The part links shoulder and elbow of a 15 kg handling robot, 500 mm apart. Sideways sizes are from its middle plane.
- Right of the shoulder: a reducer output of 118 mm, face at 74 mm, nine M10 screws on an 84 mm circle and an 8 mm dowel.
- Left: a 25 x 52 x 23 bearing from 26 to 49 mm carries 10.4 kN. Its retainer takes three M4 threads on an 84 mm circle, at 46 mm. The crank that turns in it starts at 54 mm.
- Fixed heads on both sides start at 80 mm.
- Elbow: a hub 112 mm wide turns between two supports. A 38 mm cap enters each from outside, at 86 mm, with six M6 on a 52 mm circle.
- Elbow's end stops: two rubber buffers on M8 studs, 335 mm from the shoulder on the side to which the forearm folds, and 346 mm from it on the opposite side.
- Right-hand end stops: two 45 mm buffers on a radius of 118 mm, from 57 to 79 mm. They take 1,290 N m.
- Six cables enter at the shoulder's end and leave to the right before the elbow. Their clip stands on an M6 stud, 300 mm from the shoulder and 83 mm to the right.
- Weight counts against payload. 300 a year.

A closed box is the stiffest light shape, and it hides the cables. It is sand-cast in A356 round one core, which leaves through the openings at the ends.

At mid-length the box is about 102 x 90 mm with 7 mm walls. Even the full 1,290 N m gives only some 20 to 25 MPa there. The cables leave by a 44 mm window near mid-height of the right wall, where it costs about 2 % of the stiffness.

The right flange takes the reducer's pilot. Its dowel slides into a radial slot, so it only sets the angle. A horn on this flange meets the stop buffers with 1,290 / 0.118 = 10.9 kN. On the left, the bearing lies in a bored boss with 1 mm left behind it for shims. A smaller bore behind them forms the shoulder.

The far end opens into a fork that clears the elbow's hub by 3 to 4 mm a side. Its pads are bored through for the caps.

The part in build123d (millimetres):

```python
"""Lower arm. The origin is on the shoulder's axis, in the middle plane; x runs to the elbow and y to the right."""

import functools
import math
from bisect import bisect
from itertools import accumulate
from typing import NamedTuple
from build123d import *

class Holes(NamedTuple):
    """A pattern of holes. Each place is a mouth, with z pointing out of the metal."""

    places: list
    d: float
    depth: float
    kind: str = "through"  # through, blind, pointed (blind, with the drill's point), flat (blind), reamed, slot (along the place's x), tapped (blind) or tapped through
    sink: tuple = (0, 0)  # counterbore: diameter, depth
    countersink: float = 0


class Seat(NamedTuple):
    """A bore that is machined in a casting, along z of a place. One with a lead-in is a fit."""

    at: Location
    d: float
    mouth: float
    floor: float
    cored: float = 0  # the hole as cast
    lead: float = 0.5


def spaced(count, first=0):
    return [first + 360 * k / count for k in range(count)]


def circle_of(diameter, angles, z=0, down=False, on=Location()):
    """Places on a bolt circle at height z, looking up or down."""
    return [on * Rot(0, 0, a) * Pos(diameter / 2, 0, z) * Rot(180 * down, 0, 0) for a in angles]


def sideways(side):
    """Turns z to +x (1) or -x (-1)."""
    return Rot(0, 90 * side, 0)


def zero_marks(*places):
    """Each axis has a gauge hole in both its links; the two stand in line at its zero"""
    return Holes(places, 3, 4, "pointed")


PITCH = {3: 0.5, 4: 0.7, 5: 0.8, 6: 1, 8: 1.25, 10: 1.5, 12: 1.75, 16: 2}
DRAFT = 1.5
SLIP = 0.04  # a pilot is this much under its bore
SLOT_PLAY = (1, 0.02)  # a dowel that only clocks a part slides into a slot, this much longer and wider, that points at the pilot or at the other dowel
FLIP, TO_RIGHT, TO_LEFT = Rot(180, 0, 0), Rot(-90, 0, 0), Rot(90, 0, 0)  # they turn z to -z, +y and -y
ARM_LENGTH = 500
BEARINGS = {"608": (8, 22, 7), "6000": (10, 26, 8), "6005": (25, 47, 12), "22205": (25, 52, 23), "6800": (10, 19, 5), "6805": (25, 37, 7), "6909": (45, 68, 12), "32006": (30, 55, 17), "NUP204": (20, 47, 14)}
ELBOW_SEAL = (38, 55, 7)
LINK_DOWEL = (8, 16)
SHOULDER_SHIM = (42, 52, 1)
CLIP_BORE = 25
CLIP_WALL = 3
CLIP_TAB = 24
CLIP_FOOT = Pos(-CLIP_BORE / 2 - CLIP_WALL, CLIP_TAB, 0) * sideways(1)  # a clip's screw, from a place whose z runs with the cables
SHOULDER_BUFFER_D = 45
SHOULDER_RANGE, OVERRUN = (-10, 190), 4  # the lower arm meets its stops this far past its range
SHOULDER_STOP_RADIUS, SHOULDER_STOP_ANGLES = 118, (224, 304)  # their bosses are cast onto the right head and its column
OUTPUT_D, OUTPUT_Z, OUTPUT_CIRCLE = 118, (74, 132), 84
OUTPUT_ANGLES = spaced(9)
LINK_FACE = 77  # the arm and the crank reach out to here, round the output
OUTPUT_DOWEL = circle_of(OUTPUT_CIRCLE, [OUTPUT_ANGLES[1] / 2], OUTPUT_Z[0])[0]  # it is pressed into the reducer's output
ARM_ROWS = [(-64, -49, 70, -38, 63, 4, 0), (20, -49, 70, -38, 63, 4, 0), (140, -45, 60, -38, 58, 4, 0), (250, -48, 54, -38, 52, 4, 0),
            (340, -74, 74, -30, 47, 4.5, 0), (410, -83, 83, -34, 44, 5, 0), (490, -83, 83, -38, 42, 5, 0), (541, -83, 83, -38, 42, 5, 0)]
ARM_ROOM = [(-40, -28, 48, -28, 40, 3, 0), (20, -28, 48, -30, 54, 3.5, 0), (80, -38, 54, -31, 53, 4, 0), (140, -38, 53, -31, 51, 4, 0), (250, -41, 47, -31, 45, 4, 0), (353, -66, 66, -23.5, 39, 4.5, 0)]
ARM_WINDOW, ARM_WINDOW_AT = 44, (10, 0)  # the core runs out through both ends, and the harness comes in at the shoulder's
SIDE_WINDOW, SIDE_PAD = Pos(235, 0, 0) * Rot(0, 0, 90) * Location(Plane.YZ), (29, 60)  # it leaves through the right wall; the radius and the face of the rim there
CLIP_FACE, CLIP_PILLAR = 103, (13, 20, 10)  # the elbow housing's side; on the arm a pillar reaches as far from a rib: across flats, height, stud
CLIP_PAD = CLIP_FACE - CLIP_PILLAR[1]
CLIP_LANE = CLIP_FACE - CLIP_FOOT.position.X
ARM_CLIP, CLIP_RIB = Pos(300, CLIP_LANE, 0) * Location(Plane.YZ), (20, -8, 36)  # the rib's width, from z, to z
ARM_CLIP_TAP = Holes([ARM_CLIP * CLIP_FOOT * Pos(0, 0, -CLIP_PILLAR[1])], 6, CLIP_PILLAR[2] + 2, "tapped")
ARM_FLANGE = (68, 48)  # radius, inner face
HORN_RADIUS, HORN_Y = 136, (51, 76.5)  # a sector on the flange, whose two edges meet the shoulder's stops
BUFFER_ANGLE = math.degrees(math.asin(SHOULDER_BUFFER_D / 2 / SHOULDER_STOP_RADIUS))
HORN_ANGLES = (SHOULDER_RANGE[1] + OVERRUN + BUFFER_ANGLE - SHOULDER_STOP_ANGLES[0], SHOULDER_RANGE[0] + 360 - OVERRUN - BUFFER_ANGLE - SHOULDER_STOP_ANGLES[1])
FORK_GAP, FORK_ROOT, FORK_FACE, FORK_PAD = 59, ARM_LENGTH - 135, 86, 35
PIN_FACE, PIN_PAD, PIN_BOSS, PIN_DEPTH = 46, 48, 33, 25
PIN_BEARING_Z, PIN_SHOULDER = 26, 46  # the bearing's inner face, and the bore of the shoulder behind it
RETAINER_FACE, RETAINER_ANGLES = 52, spaced(3, 60)  # its screws go in through three of the crank's threads, before the reducer is fitted
RETAINER_TAPS = Holes(circle_of(OUTPUT_CIRCLE, RETAINER_ANGLES, PIN_FACE, on=TO_LEFT), 4, 9, "tapped")
ARM_TAPS = Holes(circle_of(OUTPUT_CIRCLE, OUTPUT_ANGLES, OUTPUT_Z[0], on=TO_RIGHT), 10, 19, "tapped")
ARM_DOWEL_SLOT = Holes([TO_RIGHT * OUTPUT_DOWEL], LINK_DOWEL[0], LINK_DOWEL[1] / 2 + 1, "slot")
ARM_MARK = zero_marks(Pos(0, OUTPUT_Z[0] - 4, ARM_FLANGE[0]))  # zero is upright
FOREARM_BUFFER = (40, 40)
BUFFER_TAPS = Holes([Pos(335, 0, 53), Pos(346, 0, -30.1) * FLIP], 8, 14, "tapped through")
ELBOW_PIN_D = ELBOW_SEAL[0]
ELBOW_CIRCLE = 52
FORK_TAPS = Holes([p for turn in (TO_RIGHT, TO_LEFT) for p in circle_of(ELBOW_CIRCLE, spaced(6), FORK_FACE, on=Pos(ARM_LENGTH, 0, 0) * turn)], 6, 14, "tapped")
ARM_SEATS = {
    "output recess": [Seat(TO_RIGHT, OUTPUT_D + SLIP, LINK_FACE, OUTPUT_Z[0])],
    "retainer's recess": [Seat(TO_LEFT, 2 * PIN_PAD + 4, RETAINER_FACE, PIN_FACE, lead=0)],
    "shoulder bearing seat": [Seat(TO_LEFT, BEARINGS["22205"][1], PIN_FACE, PIN_BEARING_Z - SHOULDER_SHIM[2])],
    "shoulder pin's clearance": [Seat(TO_LEFT, PIN_SHOULDER, PIN_BEARING_Z - SHOULDER_SHIM[2], PIN_FACE - PIN_DEPTH, lead=0)],
    "elbow pin seat": [Seat(Pos(ARM_LENGTH, 0, 0) * side, ELBOW_PIN_D, FORK_FACE, FORK_GAP - 2) for side in (TO_RIGHT, TO_LEFT)],
    "clip's pad": [Seat(Pos(ARM_CLIP.position.X, 0, sum(CLIP_RIB[1:]) / 2) * TO_RIGHT, 54, CLIP_PAD + 3, CLIP_PAD, lead=0)],
}


def section(x, y0, y1, z0, z1, n, mid, slope, side):
    """The outline across X at x: y0 to y1 wide at height mid, z0 to z1 high. n: 2 an ellipse, 3 full, 6 nearly square; (above, below) if they differ. Both halves lean in from mid by slope, the draft."""
    y, half, edges = (y0 + y1) / 2, (y1 - y0) / 2, []
    for high, power in zip((z1 - mid, z0 - mid), n if isinstance(n, tuple) else (n, n)):
        if abs(high) < 1e-6:
            edges.append(Edge.make_line((x, y1, mid), (x, y0, mid)))
            continue
        lean = min(slope * abs(high), 0.6 * half)
        turns = [k * math.pi / 400 for k in range(401)]
        rise = [abs(math.sin(t)) ** (2 / power) if 0 < k < 400 else 0 for k, t in enumerate(turns)]
        fine = [Vector(x, y + (half - lean * r) * math.copysign(abs(math.cos(t)) ** (2 / power), math.cos(t)), mid + high * r) for t, r in zip(turns, rise)]
        run = [0, *accumulate((b - a).length for a, b in zip(fine, fine[1:]))]
        spots = [(bisect(run, s := run[-1] * k / 12) - 1, s) for k in range(1, 12)]
        points = [fine[0], *(fine[i] + (fine[i + 1] - fine[i]) * ((s - run[i]) / (run[i + 1] - run[i])) for i, s in spots), fine[-1]]
        ways = [Vector(0, -lean, way * high).normalized() * (run[-1] / 12) for way in (1, -1)]
        edges.append(Edge.make_spline(points, ways, parameters=list(range(13)), scale=False))
    return Wire([edges[side < 0], Edge.make_line((x, y0, mid), (x, y1, mid))] if side else edges)


def rounded(s, depth, how):
    """Rows that close the end s over depth: a "dome", a barrel about "y" or "z" (which narrows at its tip, for draft), or "flat" with an edge of that radius."""
    x, y0, y1, z0, z1, n, mid = s
    y, out = (y0 + y1) / 2, []
    for f in (0.12, 0.2, 0.3, 0.4, 0.5, 0.6, 0.7, 0.8, 0.87, 0.93, 0.97, 0.99, 1):
        fy, fz = {"dome": (f, f), "y": (1, f), "z": (f, 1 - (1 - f) ** 4 * 1.3), "flat": (1, 1)}[how]
        edge = abs(depth) * (1 - f) * (how == "flat")
        out.append((x + depth * (1 - math.sqrt(1 - f * f)), y + (y0 - y) * fy + edge, y + (y1 - y) * fy - edge, mid + (z0 - mid) * fz + edge, mid + (z1 - mid) * fz - edge, n, mid))
    return out


def even(rows):
    """Rows at even steps, on curves that pass through the given ones and never overshoot them: a loft through uneven sections bulges."""
    flat = [(*r[:5], *(r[5] if isinstance(r[5], tuple) else (r[5], r[5])), r[6]) for r in rows]
    steps = [math.hypot(b[0] - a[0], max(abs(v - u) for u, v in zip(a[1:5], b[1:5]))) for a, b in zip(flat, flat[1:])]
    rates = [[(v - u) / h for u, v in zip(a, b)] for a, b, h in zip(flat, flat[1:], steps)]
    slopes = [rates[0], *([2 * p * q / (p + q) if p * q > 0 else 0 for p, q in zip(a, b)] for a, b in zip(rates, rates[1:])), rates[-1]]
    out, count = [], min(max(round(sum(steps) / 15), 20), 40)
    for i in range(count):
        s, k = i * sum(steps) / (count - 1), 0
        while k < len(steps) - 1 and s > steps[k]:
            s, k = s - steps[k], k + 1
        t, h = s / steps[k], steps[k]
        r = [(1 + 2 * t) * (1 - t) ** 2 * a + t * (1 - t) ** 2 * h * p + t * t * (3 - 2 * t) * b + t * t * (t - 1) * h * q for a, b, p, q in zip(flat[k], flat[k + 1], slopes[k], slopes[k + 1])]
        out.append((*r[:5], (r[5], r[6]), r[7]))
    return out


def laid(rows, wall, start, end, past):
    rows = [(*r[:5], r[5] if len(r) > 5 else 2.5, r[6] if len(r) > 6 else (r[3] + r[4]) / 2) for r in rows]
    if wall:
        slope = lambda k, i: (rows[min(k + 1, len(rows) - 1)][i] - rows[max(k - 1, 0)][i]) / (rows[min(k + 1, len(rows) - 1)][0] - rows[max(k - 1, 0)][0])
        rows = [(r[0], *(r[i] + wall * math.hypot(1, slope(k, i)) * (1 if i % 2 else -1) for i in range(1, 5)), *r[5:]) for k, r in enumerate(rows)]
    for way, how in ((1, start), (-1, end)):
        first, rest = (rows[0], rows[1:]) if way > 0 else (rows[-1], rows[-2::-1])
        first = (first[0] + way * (wall if how else -past * bool(wall)), *first[1:])
        rows = ((rounded(first, way * max(how[0] - wall, 1), how[1]) if how else [first]) + rest)[::way]
    return even(rows)


def body(rows, wall=0.0, start=None, end=None, side=0, past=1.0, draft=1.5, at=Plane.XY):
    """A smooth solid along X through rows (x, y0, y1, z0, z1, n, mid); n and mid may be left off; mid = z0 (a flat bottom) is for solid bodies with square or dome ends only.
    start, end: (depth, "dome", "y", "z" or "flat") closes that end inside the first or last x, round or with an edge radius, and the next row lies further in than depth; None cuts it square and leaves it open.
    With wall: the room inside, which runs past an open end. side: 1 or -1 gives only what lies above or below mid; a room then reaches 1 past it, so that a half shell is the one less the other. at: where X, Y and Z lie."""
    rows = [(*r[:6], r[6] - side * bool(wall)) for r in laid(rows, wall, start, end, past)]
    near = [(rows[max(k - 1, 0)], rows[min(k + 1, len(rows) - 1)]) for k in range(len(rows))]
    steep = [min(math.hypot(1, max(abs(b[1] - a[1]), abs(b[2] - a[2])) / (b[0] - a[0])), 4) for a, b in near]
    return Solid.make_loft([at * section(*r, math.tan(math.radians(draft)) * s, side) for r, s in zip(rows, steep)])


def half_section(points):
    """A sketch of (radius, z) corners, to be revolved about z."""
    return Face(Wire.make_polygon([(r, 0, z) for r, z in points]))


def bore(seats):
    for at, d, mouth, floor, _, lead in sum(seats.values(), []):
        out = math.copysign(1, mouth - floor)
        mouth_corners = [(d / 2, mouth - out * lead), (d / 2 + lead, mouth)] if lead else [(d / 2, mouth)]
        add(at * Solid.revolve(half_section([(0, floor), (d / 2, floor), *mouth_corners, (0, mouth)]), 360, Axis.Z), mode=Mode.SUBTRACT)


def boss(at, radius, z0, z1, edge=0, mode=Mode.ADD):
    """A cast boss that narrows from z0 toward z1."""
    top = radius - abs(z1 - z0) * math.tan(math.radians(DRAFT))
    sketch = half_section([(0, z0), (radius, z0), (top, z1), (0, z1)])
    if edge:
        sketch = sketch.fillet_2d(edge, [v for v in sketch.vertices() if v.X > 1 and abs(v.Z - z1) < 1e-6])
    add(at * Solid.revolve(sketch, 360, Axis.Z), mode=mode)


def slot_outline(width):
    radius = (width + SLOT_PLAY[1]) / 2
    return Pos(-SLOT_PLAY[0] / 2, 0, 0) * lozenge(radius, radius, SLOT_PLAY[0])


def drill(*patterns):
    for holes in patterns:
        with Locations(*holes.places):
            down = (Align.CENTER, Align.CENTER, Align.MAX)
            if holes.kind == "pointed":
                add(Solid.revolve(half_section([(0, 0), (0, -holes.depth - 0.3 * holes.d), (holes.d / 2, -holes.depth), (holes.d / 2, 0)]), 360, Axis.Z), mode=Mode.SUBTRACT)
                continue
            if holes.kind == "slot":
                add(Solid.extrude(slot_outline(holes.d), (0, 0, -holes.depth)), mode=Mode.SUBTRACT)
                continue
            Cylinder(holes.d / 2, holes.depth, align=down, mode=Mode.SUBTRACT)
            if holes.kind == "tapped":
                Cylinder((holes.d - PITCH[holes.d]) / 2, holes.depth + 2.5 * PITCH[holes.d], align=down, mode=Mode.SUBTRACT)
            if holes.sink[0]:
                Cylinder(holes.sink[0] / 2, holes.sink[1], align=down, mode=Mode.SUBTRACT)
            if holes.countersink:
                Cone(holes.d / 2, holes.countersink / 2, (holes.countersink - holes.d) / 2, align=down, mode=Mode.SUBTRACT)


def polygon(points, radius=0):
    """A sketch through corners that are rounded to one radius; it looks toward +z."""
    sketch = Face(Wire.make_polygon(points))
    sketch = sketch if sketch.normal_at().Z > 0 else Face(Wire.make_polygon(points[::-1]))
    return sketch.fillet_2d(radius, sketch.vertices()) if radius else sketch


def lozenge(r0, r1, length):
    """Two circles on the x axis and the tangents between them."""
    sine = (r0 - r1) / length
    a, b = ([Vector(x + r * sine, side * r * math.sqrt(1 - sine**2)) for side in (-1, 1)] for x, r in ((0, r0), (length, r1)))
    return Face(Wire([Edge.make_line(a[0], b[0]), Edge.make_three_point_arc(b[0], (length + r1, 0), b[1]), Edge.make_line(b[1], a[1]), Edge.make_three_point_arc(a[1], (-r0, 0), a[0])]))


def drafted(sketch, z0, z1, edge=0):
    """A sketch drawn from z0 to z1 with draft, its far edge rounded."""
    solid = Solid.extrude_taper(sketch, (0, 0, abs(z1 - z0)), DRAFT)
    if edge:
        solid = solid.fillet(edge, solid.faces().sort_by(Axis.Z)[-1].edges())
    return Pos(0, 0, z0) * (solid if z1 > z0 else solid.mirror(Plane.XY))


def roof(at, size):
    """What is cut from a face's stock to give it draft both ways from the parting, which is the place's XZ."""
    drop = size / 2 * math.tan(math.radians(1.2))
    section = Face(Wire.make_polygon([(-size / 2, y, z) for y, z in ((0, -0.1), (size / 2, -0.1 - drop), (size / 2, 3), (-size / 2, 3), (-size / 2, -0.1 - drop))]))
    return at * Solid.extrude(section, (size, 0, 0))


@functools.cache
def arm_skin():
    return body(ARM_ROWS, start=(62, "y"), end=(41, "y"))


@functools.cache
def arm_room():
    room = body(ARM_ROOM, draft=0).fuse(Solid.make_cylinder(ARM_WINDOW / 2, FORK_ROOT + 110, Plane((-90, *ARM_WINDOW_AT), z_dir=(1, 0, 0))))
    room += SIDE_WINDOW * Solid.make_cylinder(ARM_WINDOW / 2, SIDE_PAD[1] + 10)
    return room - TO_LEFT * Pos(0, 0, PIN_FACE - PIN_DEPTH - 6) * Solid.make_cylinder(PIN_BOSS, PIN_DEPTH)  # the shoulder bearing's boss


def horn_shape():
    rim = [Vector(HORN_RADIUS, 0).rotate(Axis.Z, a) for a in (HORN_ANGLES[0], sum(HORN_ANGLES) / 2, HORN_ANGLES[1])]
    sector = Face(Wire([Edge.make_line((0, 0), rim[0]), Edge.make_three_point_arc(*rim), Edge.make_line(rim[2], (0, 0))]))
    sector = sector.fillet_2d(5, [v for v in sector.vertices() if v.X > 1])
    slab = polygon([(ARM_FLANGE[0] - 20, HORN_Y[0]), (2 * HORN_RADIUS, HORN_Y[0]), (2 * HORN_RADIUS, HORN_Y[1]), (ARM_FLANGE[0] - 20, HORN_Y[1])])
    with BuildPart(mode=Mode.PRIVATE) as horn:
        add([drafted(slab, 0, side * HORN_RADIUS) for side in (-1, 1)])
        extrude(Plane.XZ * sector, LINK_FACE, dir=(0, 1, 0), mode=Mode.INTERSECT)
    return horn.part


def arm_casting(stock=0):
    """The arm's outer body; its room is cored."""
    radius, inner = ARM_FLANGE
    disc = lambda r, z0, z1: Solid.revolve(half_section([(0, z0 - 3), (r, z0), (r, z1), (0, z1)]), 360, Axis.Z)
    pad = lambda r, z0, z1: disc(r, z0, z1 + stock) - roof(Pos(0, 0, z1 + stock), 2 * r + 2) if stock else disc(r, z0, z1)
    with BuildPart() as arm:
        add(arm_skin())
        add(TO_RIGHT * pad(radius, inner, LINK_FACE))
        add(horn_shape())
        add(TO_LEFT * pad(PIN_PAD, 32, PIN_FACE))
        for side in (TO_RIGHT, TO_LEFT):
            add(Pos(ARM_LENGTH, 0, 0) * side * pad(FORK_PAD, FORK_GAP - 9, FORK_FACE))
        add(Pos(SIDE_WINDOW.position) * TO_RIGHT * (disc(SIDE_PAD[0], 44, SIDE_PAD[1]) - roof(Pos(0, 0, SIDE_PAD[1]), 2 * SIDE_PAD[0] + 2)))
        rib = Pos(ARM_CLIP.position.X, 0, 0) * polygon([(x * CLIP_RIB[0] / 2, y) for x, y in ((-1.6, 50), (1.6, 50), (1, CLIP_PAD + 2.5), (-1, CLIP_PAD + 2.5))], 3)
        add([drafted(rib, 0, z) for z in CLIP_RIB[1:]])
        boss(BUFFER_TAPS.places[0], FOREARM_BUFFER[0] / 2 + 1, -12, 0)
        gap = polygon([(FORK_ROOT - 2, -FORK_GAP - 2), (ARM_LENGTH + 90, -FORK_GAP - 2), (ARM_LENGTH + 90, FORK_GAP + 2), (FORK_ROOT - 2, FORK_GAP + 2)], 16)
        add([drafted(gap, 70, -1), drafted(gap, -70, 1)], mode=Mode.SUBTRACT)
    return arm.part


with BuildPart() as arm:
    add(arm_casting())
    add(arm_room(), mode=Mode.SUBTRACT)
    bore(ARM_SEATS)
    drill(ARM_TAPS, FORK_TAPS, RETAINER_TAPS, ARM_DOWEL_SLOT, ARM_CLIP_TAP, BUFFER_TAPS, ARM_MARK)

result = arm.part
```
